A lubrication pump's relief valve is a ball held on its seat by a coil spring. Your part is the screw that sets this spring, anywhere from 13 to 30 bar.

It enters the valve block through an M12 x 1 thread. All depths are from the block's outer face. The thread is 12 mm deep. An 11 mm bore runs on to a step at 13.9 mm, where it narrows to 8 mm.

The spring is 7.4 mm across. Its outer end must rest 0.9 mm deep for 13 bar, 3.1 mm for 25 bar and 3.9 mm for 30 bar, where it pushes with 59 N. At 30 bar the screw must come up against the step, so that nobody can set more.

A 6 mm high nut on the face locks the setting. The tank's wall is about 24 mm from the face, but the tank is off during setting. The valve works in oil. We need 1,500 a year.

The step and the spring together fix the inside of this screw. At 30 bar its nose is 13.9 mm deep and the spring's end 3.9 mm, so the spring sits in a pocket 10 mm deep. The pocket also lets the thread reach far past the spring's end: at 25 bar about 10 mm is engaged, where a flat-ended screw would have 3 mm. At 8 mm across, it guides the spring with 0.3 mm a side.

The first 3 mm is a plain nose of 10.6 mm. It passes down the 11 mm bore to the step, while the screw's thread stops at 10.9 mm, short of the end of the block's thread.

The screw is 24 mm long. Against the step, 10.1 mm still stands out, enough for the 6 mm nut and a screwdriver slot 2.4 mm deep. One turn changes the setting by about 5.6 bar.

With 59 N from the spring, free-cutting steel is strong enough. I turn it from bar, mill the slot and zinc-plate it.

The model, in OpenSCAD:

```openscad
// Relief adjuster. z = 0 is the end of the nose, deepest in the block; z runs outward to the slot.

$fn = 96;

M12_FINE = [12, 1];
THREAD_LEAD = 0.7;
ADJUSTER_L = 24;
ADJUSTER_NOSE = 3;
ADJUSTER_POCKET = [8, 10];
ADJUSTER_SLOT = [2, 2.4];
eps = 0.01;

module screw_body() {
    r = M12_FINE[0] / 2;
    rotate_extrude()
        polygon([
            [0, 0],
            [r - THREAD_LEAD, 0],
            [r - THREAD_LEAD, ADJUSTER_NOSE],
            [r, ADJUSTER_NOSE + THREAD_LEAD],
            [r, ADJUSTER_L - THREAD_LEAD],
            [r - THREAD_LEAD, ADJUSTER_L],
            [0, ADJUSTER_L]
        ]);
}

difference() {
    screw_body();

    // pocket
    translate([0, 0, -eps])
        cylinder(d = ADJUSTER_POCKET[0], h = ADJUSTER_POCKET[1] + eps);

    // screwdriver slot
    translate([0, 0, ADJUSTER_L])
        cube([M12_FINE[0] + 2 * eps, ADJUSTER_SLOT[0], 2 * ADJUSTER_SLOT[1]], center = true);
}
```
